This is the foot of a school balance; the bench is z = 0 and the pivot axis stands at x = 0. A post's 27 mm flange rests at z = 73, its M12 shank pulled from below with 850 N by a nut and a 25 mm disc spring, and two grooves along x in the flange, 3.26 mm wide with 30° flanks and 1.4 mm deep, are there to aim it; at x = −64 an 8 mm stem hangs down to z = 15 and moves 2.8 mm up and down, linked to the post by a rod at z = 20. A tower 41 mm wide sits at z = 18.5 from x = 266 to 316 on two M3 screws from below (x = 285, y = ±12.5), a thin vane dips through its floor at x = 258 to 278 to 7 mm above the bench, a 63 × 29 mm label is needed, and 20,000 light bases a year must fit 500 × 150 mm.

The base joins a high post seat to a low tower seat and must leave room inside for the stem and rod. A die casting in aluminium A380 does this in one light piece: a hollow pedestal, two side cheeks and a long tray, with a 3 mm wall (1.7 to 2.5 mm in a narrow strip under each side of the tower), open below and drafted so that the core draws downward.

Under the post the wall is thickened to 5 mm to carry the 850 N. Two keys, 3.2 mm wide and 1.2 mm high, lie in the flange's grooves. Their 0.06 mm of play, 0.03 mm each way at 12.5 mm radius, lets the vane wander 0.03 × 270/12.5 = 0.65 mm.

The tower's screw holes are at least 3.7 mm wide for M3, so the tower can be shifted about 0.3 mm either way, toward the vane's middle. The stem gets a 20 mm hole, and the vane a slot 40 mm long and 8 mm wide. The label lies in a shallow recess on one cheek, which runs out upward for draft.

The model, in CadQuery:

```python
"""Base."""

from math import cos, radians, sin, sqrt, tan
import cadquery as cq

ARM = 64
WALL = 3
NOSE_X, NOSE_R, NOSE_LEAN, SIDE_LEAN, SIDE_TAPER = -82, 31.5, 0.135, 0.155, 2  # leans in mm per mm of height
BACK_X, BACK_LEAN = 28.5, 0.115
DECK_Z, STEP_Z, STEP_X, STEP_R = 64.5, 73, -17, 60
CHEEK_Z = 59
CHEEK_FOOT, CHEEK_TOP = ((-64.5, -49.5), (9, -42.5)), ((-63.5, -36), (5, -29.5))
TRAY = [(319, 24), (262, 26.5), (262, 18), (0, 33), (0, -34), (319, -24)]
TRAY_END, TRAY_Z, TRAY_FALL, TRAY_DRAFT = 325, 24.5, 1, 3
DISH = [(15, -1, 27, 18.5), (247, -4.5, 16, 14)]  # x, middle, half width, floor
SEAT_Z, SLOT_X, SLOT_W = 18.5, (254, 294), 8
STEM_HOLE, POST_HOLE, NUT_BOSS = 20, 12.5, 2
KEY_X = (7, 12.5)
KEY_W = 3.2
KEY_H = 1.2
KEY_FLANK = 30
DISC = (25, 12.2, 0.9)
LABEL = (63, 29)
LABEL_SINK = 0.4
MOUTH_X = 266.5
TOWER_LOW = [(SEAT_Z, 20.3, 312), (90.5, 13.6, 301.5)]  # z, half width at the mouth, back corner
TOWER_SCREW_X = 285
TOWER_SCREW_Y = 12.5
FOOT_Y = 17
TOWER_SCREWS = [(TOWER_SCREW_X, y) for y in (-TOWER_SCREW_Y, TOWER_SCREW_Y)]


def block(x, y, z, taper=0):
    """A block between limits, drafted from z[0] toward z[1]."""
    width, depth, height = abs(x[1] - x[0]), abs(y[1] - y[0]), z[1] - z[0]
    draft = 2 * height * tan(radians(taper))
    return (
        cq.Workplane("XY", origin=(sum(x) / 2, sum(y) / 2, z[0]))
        .rect(width, depth)
        .workplane(offset=height)
        .rect(width - draft, depth - draft)
        .loft(ruled=True)
    )


def pedestal_plan(z, wall):
    x, r, back, a = NOSE_X + NOSE_LEAN * z, NOSE_R - SIDE_LEAN * z - wall, BACK_X - BACK_LEAN * z - wall, radians(SIDE_TAPER)
    x0, y0 = x + r * sin(a), r * cos(a)
    y1 = y0 - (back - x0) * tan(a)
    return (
        cq.Workplane("XY", origin=(0, 0, z))
        .polyline([(x0, -y0), (back, -y1), (back, y1), (x0, y0)])
        .threePointArc((x - r, 0), (x0, -y0))
        .close()
        .val()
    )


def cheek_plan(z, wall):
    left, right = (
        cq.Vector(a) + (cq.Vector(b) - cq.Vector(a)) * (z / CHEEK_Z) for a, b in zip(CHEEK_FOOT, CHEEK_TOP)
    )
    way = cq.Vector(CHEEK_FOOT[1]) - cq.Vector(CHEEK_FOOT[0])
    right = left + way * ((right.x - left.x) / way.x)
    front = [(p.x, p.y) for p in (left + cq.Vector(-15, 24), left, right, right + cq.Vector(7.5, 15))]
    plan = (
        cq.Workplane("XY", origin=(0, 0, z))
        .polyline(front + [(x, -y) for x, y in reversed(front)])
        .close()
        .val()
    )
    return plan.offset2D(-wall, "intersection")[0] if wall else plan


def tray_plan(wall):
    """The tray's outline with sharp corners, moved in by the wall."""
    points = [cq.Vector(p) for p in TRAY]
    ways = [(b - a).normalized() for a, b in zip(points, points[1:])]
    inward = [cq.Vector(-w.y, w.x) for w in ways]
    bulge = TRAY_END - TRAY[0][0]
    end_r = (bulge**2 + TRAY[0][1] ** 2) / (2 * bulge)
    centre = cq.Vector(TRAY_END - end_r, 0)

    def end_corner(point, way, normal):
        """Where a long side, followed along way, meets the round end."""
        start = point + normal * wall
        d = start - centre
        along = d.dot(way)
        return start + way * (sqrt(along**2 - d.dot(d) + (end_r - wall) ** 2) - along)

    corners = [end_corner(points[0], ways[0] * -1, inward[0])]
    for p, m, n in zip(points[1:-1], inward, inward[1:]):
        corners.append(p + (m + n) * (wall / (1 + m.dot(n))))
    corners.append(end_corner(points[-1], ways[-1], inward[-1]))
    corners = [(p.x, p.y) for p in corners]
    return (
        cq.Workplane("XY")
        .polyline(corners)
        .threePointArc((TRAY_END - wall, 0), corners[0])
        .close()
        .val()
    )


def base_form(wall):
    """The outside of the base, or with a wall the room under it."""
    edge = 1 if wall else 1.8

    deck = DECK_Z - wall
    step = (
        cq.Workplane("XY", origin=(-70, 0, deck))
        .box(140, 80, 20, centered=(True, True, False))
        .cut(cq.Solid.makeCone(STEP_R - wall, STEP_R - wall - 2, 20, cq.Vector(STEP_X + STEP_R, 0, deck)))
    )
    pedestal = (
        cq.Workplane(obj=cq.Solid.makeLoft([pedestal_plan(0, wall), pedestal_plan(STEP_Z - wall, wall)], True))
        .cut(step)
        .edges()
        .filter(lambda e: e.BoundingBox().zmax > 1 and (e.Center().x > BACK_X / 2 or e.BoundingBox().zmin > 1))
        .fillet(edge * 0.7)
    )

    cheeks = (
        cq.Workplane(obj=cq.Solid.makeLoft([cheek_plan(0, wall), cheek_plan(CHEEK_Z - wall, wall)], True))
        .edges()
        .filter(lambda e: e.Center().z > 1)
        .fillet(edge)
    )

    plan = cq.Face.makeFromWires(tray_plan(wall))
    plan = plan.fillet2D(4 - wall / 2, plan.Vertices())
    fall = tan(radians(TRAY_FALL))
    above = (
        cq.Workplane(cq.Plane((0, 0, TRAY_Z - wall - 0.01), (0, 1, 0), (fall, 0, 1)))
        .rect(1000, 1000)
        .extrude(50)
    )
    tray = (
        cq.Workplane(obj=cq.Solid.extrudeLinear(plan, cq.Vector(0, 0, TRAY_Z), TRAY_DRAFT))
        .cut(above)
        .faces(">Z")
        .edges()
        .fillet(edge * 0.7)
    )
    vees = []
    for k, (x, y, half, floor) in enumerate(DISH):
        rim = TRAY_Z - x * fall
        vee = cq.Face.makeFromWires(
            cq.Workplane(cq.Plane((x + wall, y, floor - wall), (0, 1, 0), (1, 0, -0.1 * k)))
            .polyline([(0, 0), (2 * half, 2 * (rim - floor)), (-2 * half, 2 * (rim - floor))])
            .close()
            .val()
        )
        bottom = min(vee.Vertices(), key=lambda v: v.Z)
        vees.append(vee.fillet2D(12 + wall, [bottom]).outerWire())
    tray = tray.cut(cq.Solid.makeLoft(vees, True))

    solids = [pedestal.solids().val(), cheeks.solids().val()]
    return (
        pedestal.union(cheeks)
        .edges()
        .filter(lambda e: e.positionAt(0.5).z > 1 and all(s.isInside(e.positionAt(0.5), 1e-3) for s in solids))
        .fillet(1.5)
        .union(tray)
    )


def base_room():
    nut_seat = cq.Solid.makeCone(
        DISC[0] / 2 + 0.2, DISC[0] / 2 + 0.4, NUT_BOSS + 1, cq.Vector(0, 0, STEP_Z - WALL - NUT_BOSS)
    )  # seat of the post nut
    return (
        base_form(WALL)
        .cut(nut_seat)
        .cut(block((MOUTH_X, TRAY_END), (-FOOT_Y, FOOT_Y), (SEAT_Z - WALL, TRAY_Z), -10))
    )


def label_plane():
    a, b = (cq.Vector(p) for p in CHEEK_FOOT)
    top = cq.Vector(*CHEEK_TOP[0], CHEEK_Z)
    normal = (b - a).cross(top - a).normalized()
    return cq.Plane(a + (b - a) * 0.485 + (top - a) * 0.68 - normal * LABEL_SINK, b - a, normal)


base = base_form(0).cut(base_room())
half = TOWER_LOW[0][1] + 0.3
base = base.cut(block((MOUTH_X - 0.5, TRAY_END + 5), (-half, half), (SEAT_Z, TRAY_Z), -3))

low = SEAT_Z - WALL - 1
draft = 8 * tan(radians(2))
slot = (
    cq.Workplane("XY", origin=(sum(SLOT_X) / 2, 0, low))
    .slot2D(SLOT_X[1] - SLOT_X[0], SLOT_W)
    .workplane(offset=8)
    .slot2D(SLOT_X[1] - SLOT_X[0] + 2 * draft, SLOT_W + 2 * draft)
    .loft(ruled=True)
)
base = base.cut(slot)
for x, y in TOWER_SCREWS:
    # wide enough to shift the tower about 0.3 mm toward the vane's middle
    base = base.cut(cq.Solid.makeCone(1.85, 1.85 + draft, 8, cq.Vector(x, y, low)))

for x, z, d in ((-ARM, DECK_Z, STEM_HOLE), (0, STEP_Z, POST_HOLE)):
    base = base.cut(cq.Solid.makeCone(d / 2, d / 2 + 0.35, 7, cq.Vector(x, 0, z - WALL - NUT_BOSS - 1)))

for side in (1, -1):
    base = base.union(
        block([side * x for x in KEY_X], (-KEY_W / 2, KEY_W / 2), (STEP_Z, STEP_Z + KEY_H), KEY_FLANK)
    )

# the label's recess runs out upward, for draft
label_floor = cq.Sketch().rect(LABEL[0] + 1, LABEL[1] + 1).vertices().fillet(1.2).reset()
label_mouth = cq.Sketch().rect(LABEL[0] + 2, LABEL[1] + 4).vertices().fillet(1.5).reset()
recess = (
    cq.Workplane(label_plane())
    .placeSketch(label_floor, label_mouth.moved(cq.Location(cq.Vector(0, 0.9, LABEL_SINK + 0.1))))
    .loft()
)
base = base.cut(recess)

result = base
```
